This sleeve slides 4 mm forward over a fixed 16C collet and closes it with 11.5 kN, thousands of times. Datum is the shoulder that its piston rests against, sleeve forward.

- Piston: 65.2 mm bore from 0, then M65 × 1.5 from 3 to 9.5; sealed here.
- Guide: 62 mm hard bore with O-rings, 10.5 to 78.5. Clamp air at 0.7 MPa waits in its groove, 16.2 to 22.7, and must get behind the piston, ahead of −6.5.
- Beyond 78.5: 58.8 mm bore.
- Rear: 70 mm sealed bore. A fixed face stands at −17, with a 59 mm boss to −14.
- Collet: 47.98 mm shank; cone 10° a side, 56.4 mm at 84.5. Its leaves open outward from station 22.5 on.

The cone must run true to the guide. The grease is renewed at collet changes. 400 a year.

The taper and the outside both wear, while the thread should stay tough. So I use 16MnCr5, turned from tube, case hardened ahead of the thread, and ground outside, in the bore and in the taper. The outside is ground to suit its measured guide with 0.012 mm of play, because that play shows up as run-out.

The nose drops to 58.4 mm to pass the narrower bore ahead and back the collet's head. A short cone in front of the 62 mm diameter leads it through the O-rings. Inside, 48 mm fits the collet's shank, and 49.6 mm beyond gives the leaves room to open. A groove in the taper holds grease.

Air passes under the piston through two plugged ducts in the wall, on a 55 mm circle. Their inlets at 21 move back to 17 and still open into the guide's groove. The 69.8 mm tail is recessed to 61 mm to clear the fixed boss.

The part in build123d (millimetres):

```python
"""Sleeve.

Stations named X_ count forward from the chuck's mounting face, with the sleeve forward: the brief's datum is at 32.5.
The solid has its rear end at z = 0 and its nose toward +Z, so the datum is at z = 12.5.
"""

import math
from build123d import *

BREAK = 0.3  # small edges, and the mouths of tapped and reamed holes
EDGE = 0.5  # edges and lead-ins of fits
RIM_EDGE = 0.8  # outer rims and thread starts
DRILL_POINT = 118
X_FLOOR = 43
X_PISTON_HUB = 32.5
X_PISTON_FRONT = X_FLOOR - 1
HUB_THREAD_D = 65
SHANK_D = 47.98
TAPER = 10
HEAD_D = 56.4  # 57.3 on the work; empty, the sleeve closes it 0.9 further
COLLET_L = 110
X_COLLET = 8
X_SHOULDER = X_COLLET + COLLET_L  # the front face of a plain collet
X_HEAD = X_SHOULDER - 1
GUIDE_D = 62
SLEEVE_D = GUIDE_D - 0.012  # ground to suit the measured guide, like a valve spool
X_SLEEVE, X_SLEEVE_END = 20, 115.5
SLEEVE_NOSE_D, X_SLEEVE_NOSE = 58.4, 110.6  # reaches into the 58.8 mm bore, to back the collet's head
SLEEVE_LEAD_D, SLEEVE_LEAD_L = 60.6, 1.3  # leads it through the O-rings
TAIL_BORE_D = 70
TAIL_D = TAIL_BORE_D - 0.2  # only the O-ring in the rear bore touches it
TAIL_RECESS_D, X_TAIL_RECESS = 61, 23
SLEEVE_BORE_D, X_SLEEVE_BORE = SHANK_D + 0.02, 44  # on the 16C back bearing, within the hardened length
SLEEVE_ENTRY_D = 48.6
SLEEVE_RELIEF_D, X_SLEEVE_RELIEF = 49.6, 57  # room for the leaves to open
GREASE_GROOVE = (53.8, 105, 2)  # in the taper, filled at each collet change: floor, station, width
AIR_HOLE_D = 3
DUCTS = 2  # in opposite pairs, for balance
SLEEVE_DUCT_CIRCLE = 55
X_SLEEVE_INLET, X_SLEEVE_OUTLET = 53.5, 30.4
GROOVE_W = 2.65
HUB_GROOVE = (GUIDE_D, X_PISTON_HUB, GROOVE_W)
PITCH = {4: 0.7, 5: 0.8, 6: 1.0, 8: 1.25}
PLUG_TAP = (4, 5.5, 31.5)  # in the sleeve; the tap drill goes on as the air duct


def taper_station(d):
    """Station at which the 16C taper has the diameter d."""
    return X_HEAD + (d - HEAD_D) / 2 / math.tan(math.radians(TAPER))


def core_diameter(d, pitch):
    """Bore of a nut before its thread is cut."""
    return d - pitch


def point_length(d):
    """Length of a twist drill's point."""
    return d / 2 / math.tan(math.radians(DRILL_POINT / 2))


def half_section(origin, *corners):
    """Points (radius, z) from corners (diameter, station, chamfer), which run forward along the outside and back through the bore."""
    places = [Vector(corner[0] / 2, corner[1] - origin) for corner in corners]
    points = []
    for before, here, after, corner in zip(places[-1:] + places, places, places[1:] + places[:1], corners):
        cut = [here + (other - here).normalized() * corner[2] for other in (before, after)] if len(corner) > 2 else [here]
        points += [(point.X, point.Y) for point in cut]
    return points


TAPER_MOUTH_D = HEAD_D + 2 * (X_SLEEVE_END - X_HEAD) * math.tan(math.radians(TAPER))
SLEEVE_SECTION = half_section(
    X_SLEEVE,
    (TAIL_D, X_SLEEVE, RIM_EDGE), (TAIL_D, X_PISTON_HUB, BREAK), (HUB_THREAD_D, X_PISTON_HUB), (HUB_THREAD_D, X_PISTON_FRONT, RIM_EDGE),
    (SLEEVE_D, X_PISTON_FRONT), (SLEEVE_D, X_SLEEVE_NOSE - SLEEVE_LEAD_L), (SLEEVE_LEAD_D, X_SLEEVE_NOSE), (SLEEVE_NOSE_D, X_SLEEVE_NOSE),
    (SLEEVE_NOSE_D, X_SLEEVE_END, BREAK), (TAPER_MOUTH_D, X_SLEEVE_END, BREAK),
    (SLEEVE_RELIEF_D, taper_station(SLEEVE_RELIEF_D)), (SLEEVE_RELIEF_D, X_SLEEVE_RELIEF + 2), (SLEEVE_BORE_D, X_SLEEVE_RELIEF),
    (SLEEVE_BORE_D, X_SLEEVE_BORE), (SLEEVE_ENTRY_D, X_SLEEVE_BORE - 1),
    (SLEEVE_ENTRY_D, X_TAIL_RECESS, BREAK), (TAIL_RECESS_D, X_TAIL_RECESS), (TAIL_RECESS_D, X_SLEEVE, EDGE))
HANGING = (Align.CENTER, Align.CENTER, Align.MAX)


def outline(points):
    """A half section, to be revolved about Z."""
    with BuildSketch(Plane.XZ) as sketch:
        Polygon(*points, align=None)
    return sketch.sketch


def groove(origin, floor_d, station, width, surface_d):
    """The section of a ring groove, from its floor out through the surface that it is cut in."""
    mouth_d = surface_d + math.copysign(2, surface_d - floor_d)
    inner, outer = sorted((floor_d, mouth_d))
    return outline(half_section(origin, (outer, station), (outer, station + width), (inner, station + width), (inner, station)))


def bore_tool(*steps, edge=0.0, flat=False):
    """The room of a stepped hole that goes down from z = 0. Steps are (diameter, depth); each ends in a drill's point unless flat."""
    with BuildPart() as hole:
        for d, depth in steps:
            Cylinder(d / 2, depth, align=HANGING)
            if not flat:
                with Locations((0, 0, -depth)):
                    Cone(0, d / 2, point_length(d), align=HANGING)
        if edge:
            Cone(steps[0][0] / 2, steps[0][0] / 2 + edge, edge, align=HANGING)
    return hole.part


def tapped_hole(thread, tapped, drilled):
    """A blind tapped hole, the thread at its major diameter."""
    return bore_tool((thread, tapped), edge=BREAK, flat=True) + bore_tool((core_diameter(thread, PITCH[thread]), drilled))


def on_circle(circle_d, count, angle, z, rear=False):
    """Places on a pitch circle in a face at z, with their Z out of that face."""
    return [Rot(0, 0, angle + 360 * k / count) * Pos(circle_d / 2, 0, z) * Rot(180 * rear, 0, 0) for k in range(count)]


def on_rim(radius, count, angle, z):
    """Places round a cylinder at z, with their Z pointing outward."""
    return [Rot(0, 0, angle + 360 * k / count) * Pos(radius, 0, z) * Rot(0, 90, 0) for k in range(count)]


with BuildPart() as sleeve:
    revolve(outline(SLEEVE_SECTION), Axis.Z)
    revolve(groove(X_SLEEVE, *HUB_GROOVE, HUB_THREAD_D), Axis.Z, mode=Mode.SUBTRACT)
    revolve(groove(X_SLEEVE, *GREASE_GROOVE, SLEEVE_RELIEF_D), Axis.Z, mode=Mode.SUBTRACT)
    # Clamp air passes under the piston through two plugged ducts
    with Locations(on_circle(SLEEVE_DUCT_CIRCLE, DUCTS, 0, X_TAIL_RECESS - X_SLEEVE, rear=True)):
        add(tapped_hole(*PLUG_TAP), mode=Mode.SUBTRACT)
    for d, station in ((SLEEVE_D, X_SLEEVE_INLET), (TAIL_D, X_SLEEVE_OUTLET)):
        with Locations(on_rim(d / 2, DUCTS, 0, station - X_SLEEVE)):
            add(bore_tool((AIR_HOLE_D, (d - SLEEVE_DUCT_CIRCLE) / 2), edge=BREAK), mode=Mode.SUBTRACT)

result = sleeve.part
```
